A spray gun's air cap is held on by a ring that the painter works by hand, in gloves. Tight, it seats the cap; slackened a quarter turn, it lets the cap rotate.

Take the rear face of the threaded plate as zero, with distances forward:
- The plate is 7.5 mm thick and has an M35x1 outside thread.
- Behind zero lies a fixed ring of 36 mm diameter, which must not be touched.
- The cap's flange is 33.6 mm in diameter, and its front face is at 14.5 mm.
- Ahead of the flange the cap is 32 mm in diameter and has to pass through.

Air can push the cap forward with 180 N, which is 2 bar over 34 mm. Paint mist and thinner get everywhere. Yearly need: 20,000.

The ring is undone often, on a fine thread that collects paint. Free-cutting brass C360 turns cleanly from bar; chrome lets dried paint wipe off.

The M35x1 thread is 9 mm long. The ring's rear edge stands 0.3 mm ahead of zero when the lip is home, so the ring tightens on the cap and not on the fixed ring behind. Past the thread the bore is 34 mm, which clears the flange.

The lip has a 32.2 mm hole, to let the cap's front through, and is 2.2 mm thick. It overlaps the flange by 0.7 mm all round. That is 72 mm², so 180 N presses with only 2.5 MPa.

For gloves, a 10 mm wide band stands out to 40 mm. It has 84 straight grooves, crossed by four turned ones.

The part in FreeCAD (millimetres):

```python
"""Cap ring.

z runs forward from the ring's rear edge, which is 0.3 mm ahead of the brief's zero.
CAP_AT and RING_AT are counted from 5 mm behind the brief's zero.
"""

import FreeCAD as App
import Part
from FreeCAD import Vector

M35 = (35, 1)
CAP_AT = 15.5
CAP_D = 32
CAP_FLANGE = (33.6, 4)
RING_AT, RING_L, RING_D, RING_THREAD, RING_KNURL = 5.3, 16.4, 38.4, 9, (40, 1.7, 11.7)
RING_ROWS = [RING_KNURL[1] + k * (RING_KNURL[2] - RING_KNURL[1]) / 5 for k in range(1, 5)]


def turned(*corners):
    """A solid of revolution about z through corners (diameter, z)."""
    points = [Vector(d / 2, 0, z) for d, z in corners]
    profile = Part.Face(Part.makePolygon(points + points[:1]))
    return profile.revolve(Vector(0, 0, 0), Vector(0, 0, 1), 360)


def groove(d, root, z, width):
    """Corners of a groove from z upward in a shaft of diameter d."""
    return [(d, z), (root, z), (root, z + width), (d, z + width)]


def knurl(d, z0, z1, count, deep=0.3):
    """The grooves of a straight knurl."""
    r = d / 2
    points = [
        Vector(r - deep, 0, z0),
        Vector(r + 0.05, -deep - 0.05, z0),
        Vector(r + 0.05, deep + 0.05, z0),
    ]
    tooth = Part.Face(Part.makePolygon(points + points[:1])).extrude(Vector(0, 0, z1 - z0))
    return [
        tooth.rotated(Vector(0, 0, 0), Vector(0, 0, 1), k * 360 / count)
        for k in range(count)
    ]


lip, (crest, z0, z1) = CAP_AT + CAP_FLANGE[1] - RING_AT, RING_KNURL
result = turned(
    (M35[0], 0), (RING_D - 0.8, 0), (RING_D, 0.4), (RING_D, z0), (crest, z0),
    *[corner for z in RING_ROWS for corner in groove(crest, crest - 0.8, z - 0.25, 0.5)],
    (crest, z1), (RING_D, z1), (RING_D, RING_L - 1), (RING_D - 2, RING_L),
    (CAP_D + 0.2, RING_L), (CAP_D + 0.2, lip), (M35[0] - M35[1], lip),
    (M35[0] - M35[1], RING_THREAD), (M35[0], RING_THREAD),
).cut(knurl(crest, z0, z1, 84))
Part.show(result)
```
